Job: carry the measuring signal from a cable's ring lug up to the metal top of a wafer chuck, straight through a guard disc that it must not touch. The signal is up to 500 V and 0.1 A, and the contact has to stay good for years.

Measured down from the top's underside, on the axis of its M3 thread: the guard's metal begins at 1.5 mm and has an 8 mm hole down to 8.5 mm. There a wider pocket opens, closed by a guard-side cover at 13 mm. The lug, 6 mm across and 0.5 mm thick, lies in the pocket and is held by an M3 button-head screw, whose head is 1.65 mm high. The lug's crimp barrel reaches 2.5 mm down from the lug's upper face. The guard can shift 0.15 mm sideways against the top. Keep 0.8 mm of air to the guard everywhere, play included. We build 150 chucks a year.

A plain tube round the screw does it: the screw clamps lug, tube and top together, metal on metal, and no plastic in the joint can creep and loosen it. Brass conducts well and turns easily; nickel plating keeps the end faces from tarnishing.

Length follows from the pocket. At 9.5 mm the lug stands 1 mm below the guard's web. The screw's head ends at 9.5 + 0.5 + 1.65 = 11.65 mm, which leaves 1.35 mm to the cover. The lug's barrel hangs lower, to 9.5 + 2.5 = 12 mm, and leaves 1 mm.

The outside is 5.5 mm, for 1.25 mm of air in the 8 mm hole. The bore is 3.2 mm, so the tube can shift 0.1 mm on its screw, and the guard 0.15 mm the other way. Nothing else centres it. At worst 1.25 - 0.1 - 0.15 = 1 mm remains. A tube as wide as the lug, 6 mm, would keep only 1 - 0.1 - 0.15 = 0.75 mm, and miss the 0.8 mm by 0.05 mm. Both ends are square and flat, as they are the contacts.

The part in build123d (millimetres):

```python
"""Force sleeve. Stands free in its hole in the guard; its screw clamps the cable's lug to the top, metal on metal.
z = 0 is the end on the lug, and z points up: the top's underside is at z = 9.5."""

from build123d import *

LUG_BORE = 3.2
SLEEVE_D = 5.5  # keeps 1 mm of air to the guard with all play taken up; 6 would keep only 0.75
SLEEVE_L = 9.5


def oblong(u0, u1, v0, v1, r=0):
    return [(u0, v0, r), (u1, v0, r), (u1, v1, r), (u0, v1, r)]


def outline(corners):
    """A sketch through corners (u, v) or (u, v, radius)."""
    face = Face(Wire.make_polygon([c[:2] for c in corners]))
    for u, v, *r in corners:
        if r and r[0]:
            face = face.fillet_2d(r[0], [min(face.vertices(), key=lambda p: abs(p.X - u) + abs(p.Y - v))])
    return face


def turned(profile, mode=Mode.ADD):
    """Revolves a sketch of (radius, z) about Z."""
    revolve(Plane.XZ * outline(profile), Axis.Z, mode=mode)


bore = LUG_BORE
d = SLEEVE_D
length = SLEEVE_L

with BuildPart() as ring:
    turned(oblong(bore / 2, d / 2, 0, length))

result = ring.part
```
